- This shaft guides the slide that tows the pick-up of a portable roughness tester.
- Datum: the front face of the drive's frame, which is 108 mm long and closed by a plate at each end.
- Frame: 3 mm bores in line through a front wall from 0 to 8 mm and a rear wall from 100.5 to 108 mm. An M2 thread meets the rear bore from below at 104 mm.
- Slide: bronze, with two 3 mm bores 9.5 and 14.5 mm long, their middles 60.5 mm apart. It travels 19 mm at up to 1 mm/s and should have about 0.02 mm of play.
- Load: about 1 N in use. If the slide jams, the motor's 37 N acts 12 mm off the axis, which puts 37 × 12 / 60.5 = 7 N on each bore, in opposite directions.
- The drive isn't sealed; oil and workshop dust get in.
- 3,000 a year.

A plain round pin does this job, so all the care goes into its surface. I cut it from 440C bar, harden it and grind it to 2.98 mm, which gives the 0.02 mm of play in the 3 mm bores. Hardened steel on bronze wears the slide rather than the shaft, and stainless doesn't rust where the oil film is wiped thin.

It is 105 mm long. That spans the 92.5 mm between the walls and leaves about 5.5 mm in the front bore and 7 mm in the rear one, where a set screw holds it. Both ends stop short of the end plates, so the plates never press on it.

A force of 1 N at mid-span bends it by 92.5³ / (48 × 200,000 × 3.9) = 0.02 mm, about as much as the play. With the slide jammed, the 7 N pair gives about 130 N·mm, or 50 MPa.

Chamfers of 0.3 mm lead it through the reamed bores without scraping them.

CAD program (CadQuery, mm):

```python
"""Main shaft, along z from its front end, which lies 2.5 mm behind the frame's front face.

MAIN_SHAFT_X counts from the outside of the front end plate, 3.5 mm ahead of that face.
"""

import cadquery as cq

SHAFT_D = 3
SHAFT_PLAY = 0.02
MAIN_SHAFT_X = (6, 111)

d = SHAFT_D - SHAFT_PLAY
length = MAIN_SHAFT_X[1] - MAIN_SHAFT_X[0]

result = (
    cq.Workplane("XY")
    .circle(d / 2)
    .extrude(length)
    .edges("%CIRCLE")
    .chamfer(d / 10)
)
```
